- Thumb latch that keeps a drone's folding arm up on the ground. Datum: the axis of its own 4 mm pivot pin, in the moving half of the hinge.
- A fixed 4 mm catch pin lies parallel, 15.5 mm inboard at the same height. The arm folds down about another parallel axis, 14 mm inboard of the datum and 54.5 mm below it. The arm's weight pulls the two halves apart with up to 150 N in a hard landing.
- Both pins sit in cheeks with a 6.4 mm gap, rounded to 4.7 mm radius about the pins. Under the pivot the gap's floor is 7 mm down.
- A coil spring, 7 mm outside and 5.6 mm inside, stands 21.5 mm outboard on a seat 6 mm below the axis. It pushes up with 5 N when 16 mm long.
- It must snap shut as the arm is raised and open by thumb in gloves, within its own stops.
- Mud, spray and rain. 12,000 a year.

Hook, thumb plate, stops and spring peg all belong on one small piece, so I die-cast it in A380, ream the pivot hole to 4.03 mm and paint it with that hole plugged, as the pin has only 0.03 mm of play.

A 6 mm web runs in the 6.4 mm gap. The hook hangs from it behind the catch pin. Its face is undercut by 0.45 mm, so that load draws it down instead of lifting it. The hook's root is about 5 x 6 mm; 150 N at 2.5 mm bends it with only 15 MPa. A sloping nose rides up over the pin when the arm comes up.

Two feet under the pivot are the stops. The toe rests on the floor when shut, the heel after 18°. By then the hook's tip is 1 mm above the pin.

The thumb plate is 50 x 20 x 3.5 mm, wide enough for a glove. Its underside lies 10 mm above the axis, which sets the spring to 16 mm, and a 5 mm peg keeps the spring in place.

The model, in build123d:

```python
"""Latch lever. x points outboard and z up; the pivot pin's axis runs along y at x = 10, z = 25.5."""

import math
from functools import cache
from build123d import *

def sin(angle):
    return math.sin(math.radians(angle))


def cos(angle):
    return math.cos(math.radians(angle))


DRAFT = 1
CAST_DRAFT = 1.5
FORK_FLOOR = 18.5
LATCH = 18
LATCH_Z = 25.5
CATCH_X = -5.5
ROCKER_X = 10
DOWEL_D = 4
LEVER_FROM, LEVER_TO, LEVER_TOP, LEVER_T, LEVER_W, WEB_W, LEVER_HOLE = -14, 36, 39, 3.5, 20, 6, 4.03
HOOK_DEPTH, HOOK_PLAY, HOOK_UNDERCUT, HOOK_LAND, FOOT = 2.5, 0.7, 0.45, 1.4, (4.5, 7.5)
SPRING_X = 31.5
PEG_D = 5
PEG_L = 3.5


def rod(d, start, end, end_d=None):
    """A cylinder from start to end, or a cone that ends at end_d."""
    way = Vector(end) - Vector(start)
    if end_d:
        return Solid.make_cone(d / 2, end_d / 2, way.length, Plane(start, z_dir=way))
    return Solid.make_cylinder(d / 2, way.length, Plane(start, z_dir=way))


def fin(outline, width, draft=CAST_DRAFT):
    """An outline in the xz plane, drawn out to both sides of it with draft."""
    with BuildPart() as part:
        extrude(Plane.XZ * outline, amount=width / 2, both=True, taper=draft)
    return part.part


def block(x0, x1, z0, z1, r=1):
    with BuildSketch() as sketch:
        with Locations(((x0 + x1) / 2, (z0 + z1) / 2)):
            RectangleRounded(abs(x1 - x0), z1 - z0, r)
    return sketch.sketch


@cache
def lever_casting():
    """A thumb plate on a web. The web has the hook, undercut so that load draws it shut, and its ramp, a toe that stops it shut and a heel that stops it open."""
    under, drop = LEVER_TOP - LEVER_T, LATCH_Z - FORK_FLOOR
    face, throat = CATCH_X - DOWEL_D / 2 - HOOK_PLAY, LATCH_Z + DOWEL_D / 2 + 0.5
    toe = [(ROCKER_X - run, FORK_FLOOR) for run in FOOT[::-1]]
    heel = [(ROCKER_X + run * cos(LATCH) + drop * sin(LATCH), LATCH_Z + run * sin(LATCH) - drop * cos(LATCH)) for run in FOOT]
    with BuildSketch() as web:
        Polygon((LEVER_FROM + 0.5, under + 1), (LEVER_FROM + 0.5, throat + 0.5), (face - HOOK_LAND, LATCH_Z - HOOK_DEPTH), (face + HOOK_UNDERCUT, LATCH_Z - HOOK_DEPTH),
                (face, throat), (-1, throat), *toe, (ROCKER_X + 1, FORK_FLOOR + 1.3), *heel, (ROCKER_X + 5, LATCH_Z + 4), (ROCKER_X + 7, under + 1), align=None)
        fillet(web.vertices().filter_by(lambda v: v.Y < under), 0.4)
    with BuildPart() as part:
        add(fin(block(LEVER_FROM, LEVER_TO, under, LEVER_TOP), LEVER_W, DRAFT))
        add(fin(web.sketch, WEB_W))
        add(rod(PEG_D, (SPRING_X, 0, under + 1), (SPRING_X, 0, under - PEG_L + PEG_D / 2)))
        with Locations((SPRING_X, 0, under - PEG_L + PEG_D / 2)):
            Sphere(PEG_D / 2, arc_size2=0)
    return part.part


with BuildPart() as part:
    add(lever_casting())
    add(rod(LEVER_HOLE, (ROCKER_X, -WEB_W, LATCH_Z), (ROCKER_X, WEB_W, LATCH_Z)), mode=Mode.SUBTRACT)

result = part.part
```
